- Lid of a robot vacuum's dust bin, and the handle by which the user lifts the bin straight up.
- Datum: centre of the bin's rim; z up.
- Bin: clear PC, 124 × 76 outside, corners 4, walls 1.6.
- Ledges for fastening: outside both short walls, y ±4, standing out 0.7, underside at z −7.
- Filter: 68 wide, centred on x −20, y 29 to 36, top at z −0.3. It lifts out when the lid is off.
- Inlet: in the bin's floor, under a rubber flap that opens upwards and needs the room above it. The flap covers x −47 to 7, y −32 to −10, and lies at z −15.
- The robot's top cover lies at z 6 and should keep the bin from rising.
- Shaft in the robot: 1 mm clear round the bin; 3.6 mm beside the ledges, for y ±7.6; only 0.2 mm in front, for x ±40, where a rib holds the bin against the fan's gasket.
- Load: 3.5 N when lifting a full bin; up to 15 kPa of suction if the inlet blocks.
- Opened weekly without tools, rinsed now and then.
- 300,000 a year.

Only 6 mm lie between rim and top cover, too little for a handle on top. The grip therefore sinks into the lid. A well of 24 × 30 mm, 8.5 mm below the rim, has an upright blade across its middle, with room for a finger on one side and a thumb on the other. The blade ends 0.1 mm below the top cover, which so holds the bin down.

The lid is ABS, moulded 1.6 mm thick. A low rib inside the bin's walls centres it and is left out at the filter. The bin's opening is 120.8 × 72.8 mm, and a rib as large as that would have no play, so many lids would jam. It is therefore set in by 0.2 mm all round and measures 120.4 × 72.4 mm.

Two hooks snap under the ledges. Each arm is 0.8 mm thick and 7 mm long and bends 0.6 mm, a strain of 1.5 × 0.8 × 0.6/7.1² = 1.4 %. ABS bears about 2.5 % once, but only some 1.5 % when it is opened every week; arms of 1.1 mm would see 1.5 × 1.1 × 0.6/7.1² = 2 % and might crack in time. A fingernail behind the end of an arm draws it out with at most about 3 N. Slots above the hooks let the mould form the barbs without slides.

With the inlet blocked, the plate sees about 17 MPa. Its sag, which the well reduces, is to be tested.

The part in FreeCAD (millimetres):

```python
"""Bin lid, drawn where it sits in the robot: the centre of the bin's rim is at (20, 28, 73), z up."""

import math

import FreeCAD as App
import Part
from FreeCAD import Vector

WALL = 2
DRAFT = 0.6
HEIGHT = 81
BIN_X = (-42, 82)
BIN_Y = (-10, 27.5, 66)
BIN_Z = (23, 56, 73)
FILTER_X = 32
BIN_CATCH_Y, BIN_CATCH_Z, GRIP_X, GRIP_Y, GRIP_FOOT = (24, 32), 66, (36, 60), 28, 64.5


def rect(x0, x1, y0, y1, z, r=0, grow=0):
    x0, x1 = min(x0, x1) - grow, max(x0, x1) + grow
    y0, y1 = y0 - grow, y1 + grow
    if not r or r + grow <= 0:
        corners = [(x0, y0), (x1, y0), (x1, y1), (x0, y1), (x0, y0)]
        return Part.makePolygon([Vector(x, y, z) for x, y in corners])
    r += grow
    up = Vector(0, 0, 1)
    return Part.Wire([
        Part.makeLine(Vector(x0 + r, y0, z), Vector(x1 - r, y0, z)),
        Part.makeCircle(r, Vector(x1 - r, y0 + r, z), up, 270, 360),
        Part.makeLine(Vector(x1, y0 + r, z), Vector(x1, y1 - r, z)),
        Part.makeCircle(r, Vector(x1 - r, y1 - r, z), up, 0, 90),
        Part.makeLine(Vector(x1 - r, y1, z), Vector(x0 + r, y1, z)),
        Part.makeCircle(r, Vector(x0 + r, y1 - r, z), up, 90, 180),
        Part.makeLine(Vector(x0, y1 - r, z), Vector(x0, y0 + r, z)),
        Part.makeCircle(r, Vector(x0 + r, y0 + r, z), up, 180, 270),
    ])


def prism(x0, x1, y0, y1, a, b, r=0, grow=0, draft=0.0):
    """The rectangle at level a, drawn to level b; draft narrows it on the way."""
    start = rect(x0, x1, y0, y1, a, r, grow)
    if not draft:
        return Part.Face(start).extrude(Vector(0, 0, b - a))
    inset = abs(b - a) * math.tan(math.radians(draft))
    end = rect(x0, x1, y0, y1, b, r, grow - inset)
    return Part.makeLoft([start, end], True, True)


def plan(grow, a, b):
    return prism(*BIN_X, BIN_Y[0], BIN_Y[2], a, b, 4, grow)


lid = plan(0, BIN_Z[2], BIN_Z[2] + 1.6)

# centres the lid, with 0.2 of play in the bin's opening
rim = plan(-1.8, BIN_Z[2], BIN_Z[2] - 2.5).cut(plan(-3, BIN_Z[2], BIN_Z[2] - 2.5))
rim = rim.cut(prism(-FILTER_X - 2.5, FILTER_X + 2.5, 50, 70, BIN_Z[2], BIN_Z[2] - 2.5))
lid = lid.fuse(rim)

wells = (*GRIP_X, GRIP_Y - 15, GRIP_Y + 15)
lid = lid.fuse(prism(*wells, BIN_Z[2], GRIP_FOOT - 1.6, 5, 1.6, 1))
lid = lid.cut(prism(*wells, BIN_Z[2] + 1.6, GRIP_FOOT, 5, 0, 1))  # finger and thumb go down beside the grip

# grip; the top lid holds the bin down by it
grip = prism(GRIP_X[0] - 1, GRIP_X[1] + 1, GRIP_Y - 0.7, GRIP_Y + 0.7,
             HEIGHT - WALL - 0.1, GRIP_FOOT - 0.5, draft=-DRAFT)
lid = lid.fuse(grip).removeSplitter()

for x, s in zip(BIN_X, (-1, 1)):
    lid = lid.fuse(prism(x - s, x + s * 2, BIN_CATCH_Y[0] - 3, BIN_CATCH_Y[1] + 3, BIN_Z[2], BIN_Z[2] + 1.6))
    lid = lid.cut(prism(x - s * 0.8, x + s * 0.9, *BIN_CATCH_Y, BIN_Z[2], BIN_Z[2] + 1.6))
    barb = BIN_CATCH_Z - 0.1
    hook = [(0.9, BIN_Z[2]), (1.7, BIN_Z[2]), (1.55, barb - 2.4), (0.9, barb - 2.4), (0.1, barb - 0.5), (0.1, barb), (0.82, barb)]  # an arm of 0.8 bears weekly opening
    outline = Part.makePolygon([Vector(x + s * out, BIN_CATCH_Y[0], z) for out, z in hook + hook[:1]])
    lid = lid.fuse(Part.Face(outline).extrude(Vector(0, BIN_CATCH_Y[1] - BIN_CATCH_Y[0], 0)))
    lid = lid.removeSplitter()

result = lid
Part.show(result)
```
